600,000 a year of a small part are needed for cable glands on outdoor solar junction boxes. It squeezes the seal and holds the cable, so that a pull on the lead never reaches the weld inside.

Datum: the end of the box's spigot, on the cable axis; plus is outward.

- Cable: 5.7 mm in diameter, threaded in from outside.
- Spigot: pocket 9.2 mm in diameter, 10 mm deep, ending in a taper. A rubber sleeve 8 mm long lies in it and must be pushed 1.5 mm into the taper.
- Two opposite notches in the spigot's end: 2.4 mm wide, 2.7 mm deep.
- The nut turns on the spigot's M14 thread. Its shoulder stops at +1.5 mm; its inner cone has a radius of 4.5 mm at +6 mm and narrows by 20° a side.
- The cable must not twist with the nut.
- Flame-retardant; -40 to 85 °C.

One part has to push, stay still and grip, in that order along its length.

The nose pushes. It is 10 - 8 + 1.5 = 3.5 mm long and 8.8 mm in diameter, so it enters the pocket freely. A 12 mm collar, 1.5 mm thick, then stops on the spigot's end, and the nut clamps it there, which sets the squeeze on the sleeve.

Two lugs, 2.2 mm wide and 2.5 mm long, stay in the notches. They are at least 1 mm in before the nose meets the sleeve, so the collet is already kept from turning when the load comes.

Six fingers, parted by 1 mm slots, carry claws on a 5.1 mm circle. The cable spreads them as it passes, and the nut's cone drives them back, 0.3 mm into the jacket. Each claw is square toward the box and sloped outward: it lets the cable in and resists a pull.

Flame-retardant PA6 is springy enough for the fingers and is moulded complete, with draft in the slots.

CAD program (build123d, mm):

```python
"""Gland collet. Its lugs enter first and keep it from turning; then its nose squeezes the sleeve. The cable spreads the fingers; the nut drives their claws back into the jacket."""

from math import radians, tan
from build123d import *

DRAFT = 0.6
SPIGOT_BORE = 6.4
SLEEVE_L = 8
POCKET_L = 10
SLEEVE_SQUEEZE = 1.5
NOSE_D = 8.8
NOSE_L = POCKET_L - SLEEVE_L + SLEEVE_SQUEEZE
COLLAR_D = 12
COLLAR_T = 1.5
LUG = (2.2, 2.5)
FINGERS, FINGER_GAP, FINGER_D, CONE_Z, CONE_ANGLE, FINGER_END = 6, 1, 9, 6, 20, 8.5
CLAW_Z, CLAW_LAND, CLAW_BITE = 6.5, 0.5, 0.3
CABLE_D = 5.7


def on_cone(z):
    """A point (r, z) of the cone between collet and nut; z counts from the spigot's end."""
    return FINGER_D / 2 - (z - CONE_Z) * tan(radians(CONE_ANGLE)), z


def collet_bore():
    r, claw = SPIGOT_BORE / 2, CABLE_D / 2 - CLAW_BITE
    with BuildPart() as bore:
        with BuildSketch(Plane.XZ):
            Polygon((0, -NOSE_L), (r + 0.1, -NOSE_L), (r, CLAW_Z), (claw, CLAW_Z), (claw, CLAW_Z + CLAW_LAND), (r - 0.1, FINGER_END), (0, FINGER_END), align=None)
        revolve(axis=Axis.Z)
    return bore.part


with BuildPart() as collet:
    with BuildSketch(Plane.XZ):
        Polygon((0, -NOSE_L), (NOSE_D / 2 - 0.05, -NOSE_L), (NOSE_D / 2, 0), (COLLAR_D / 2, 0), (COLLAR_D / 2, COLLAR_T),
                (FINGER_D / 2 + 0.1, COLLAR_T), on_cone(CONE_Z), on_cone(FINGER_END), (0, FINGER_END), align=None)
    revolve(axis=Axis.Z)
    with BuildSketch():
        Rectangle(LUG[0], COLLAR_D)
        Circle(COLLAR_D / 2, mode=Mode.INTERSECT)
    extrude(amount=-LUG[1])
    add(collet_bore(), mode=Mode.SUBTRACT)
    for n in range(FINGERS // 2):
        with BuildSketch(Plane.XY.offset(COLLAR_T)):
            Rectangle(COLLAR_D, FINGER_GAP, rotation=n * 360 / FINGERS)
        extrude(amount=FINGER_END, taper=-DRAFT, mode=Mode.SUBTRACT)

result = collet.part
```
